One connector ferrule serves both ends of an optical fibre feedthrough, vacuum and air; 1,000 a year. Measure from the polished tip.

- SMA905: Ø3.17 mm, shoulder at 9.81 mm.
- A loose nut pulls it forward: back wall 0.8 mm, bore Ø4.8 mm, inside Ø5.65 mm, mouth 6.3 mm ahead of the wall. Least overlap past the shoulder 2.5 mm, least float 1 mm.
- It plugs into a 304 tube, bore 3.6 mm, outside Ø4.6 mm at the vacuum end and Ø5.85 mm at the air end. There, side holes lie 3.8 mm (Ø1.2, for filling) and 8.8 mm (Ø0.8, kept open) in.
- Fibre: cladding 0.66 mm, coat 0.71 mm, stripped for 3.3 mm. Glass fused from a 0.83 mm³ preform seals it at the tip against 29 N.
- Vacuum end: helium-tight, no adhesive.
- Air end: slides 0.07 mm home while its joint sets at 85 °C, then holds 79 N and 0.3 Nm.

One end is welded to a 304 tube, so the ferrule is 304; the other slides as it sets, so that joint is epoxy.

For the weld, a groove leaves a 0.6 mm lip at the Ø4.6 shoulder. For the epoxy, the spigot has a waist Ø3.4 × 5 mm under the filling hole, 53 mm², which sees 79/53 = 1.5 MPa from the pull and 3.3 MPa from the torque. The spigot stops short of the open hole.

The glass cup is Ø0.9 × 2 mm and takes 0.59 mm³, so the preform overfills it. Shear on the fibre is 29/(π × 0.66 × 2) = 7.0 MPa. Below it a 0.70 mm guide centres the cladding within 0.02 mm, then the bore opens to 0.8 mm.

The nut's collar is Ø5.55 and ends at 13.3 mm, giving 2.8 mm of overlap and at least 1.5 mm of float. The piece is turned, gun-drilled from the back and ground on the nose.

The part in build123d (millimetres):

```python
"""Ferrule. Polished tip at z = 0; the nut pulls on the thrust collar."""

from build123d import *

SLIP = 0.03  # play of the seats that are welded or bonded
TUBE_BORE = 3.6
NECK_D = 4.6
NOSE_D, NOSE_L, NOSE_CHAMFER = 3.17, 9.81, 0.4
BODY_D, BODY_TO, FERRULE_L = NECK_D, 15.6, 23.2
THRUST_D, THRUST_FROM, THRUST_TO = 5.55, 12.1, 13.3
GROOVE_D, GROOVE_FROM, GROOVE_W = 3.8, 14.6, 0.4
SPIGOT_D, SPIGOT_CHAMFER = TUBE_BORE - SLIP, 0.6
BOND_D, BOND_FROM, BOND_L = 3.4, 16.6, 5  # waist that carries the epoxy round the spigot
SEAL_D, SEAL_L = 0.9, 2  # cup for the glass
GUIDE_D, GUIDE_TO = 0.7, 3  # close bore under the cup that centres the fibre
FIBRE_BORE = 0.8
FUNNEL_D = 1.8  # leads the fibre into the back of its bore


def rim(piece, d, z):
    """The round edge of that diameter at that height."""
    rounds = piece.edges().filter_by(GeomType.CIRCLE).filter_by_position(Axis.Z, z - 0.001, z + 0.001)
    return rounds.filter_by(lambda edge: abs(edge.radius - d / 2) < 0.001)


def stepped(*rows):
    """Corners of the half section of a stepped shaft; a row is diameter, from, to."""
    outside = [(d / 2, z) for d, start, end in rows for z in (start, end)]
    return [(0, rows[0][1]), *outside, (0, rows[-1][2])]


with BuildPart() as ferrule:
    with BuildSketch(Plane.XZ):
        Polygon(*stepped((NOSE_D, 0, NOSE_L), (BODY_D, NOSE_L, THRUST_FROM), (THRUST_D, THRUST_FROM, THRUST_TO),
                         (BODY_D, THRUST_TO, BODY_TO), (SPIGOT_D, BODY_TO, FERRULE_L)), align=None)
        with Locations((GROOVE_D / 2, GROOVE_FROM)):  # leaves a thin lip to weld to the tube's neck
            Rectangle(BODY_D, GROOVE_W, align=Align.MIN, mode=Mode.SUBTRACT)
        with Locations((BOND_D / 2, BOND_FROM)):
            Rectangle(SPIGOT_D, BOND_L, align=Align.MIN, mode=Mode.SUBTRACT)
    revolve(axis=Axis.Z)
    chamfer(rim(ferrule, NOSE_D, 0), NOSE_CHAMFER)
    chamfer(rim(ferrule, SPIGOT_D, FERRULE_L), SPIGOT_CHAMFER)
    with Locations((0, 0, FERRULE_L)):
        CounterSinkHole(FIBRE_BORE / 2, FUNNEL_D / 2, FERRULE_L - GUIDE_TO, 90)
    Hole(GUIDE_D / 2)
    Hole(SEAL_D / 2, SEAL_L)

result = ferrule.part
```
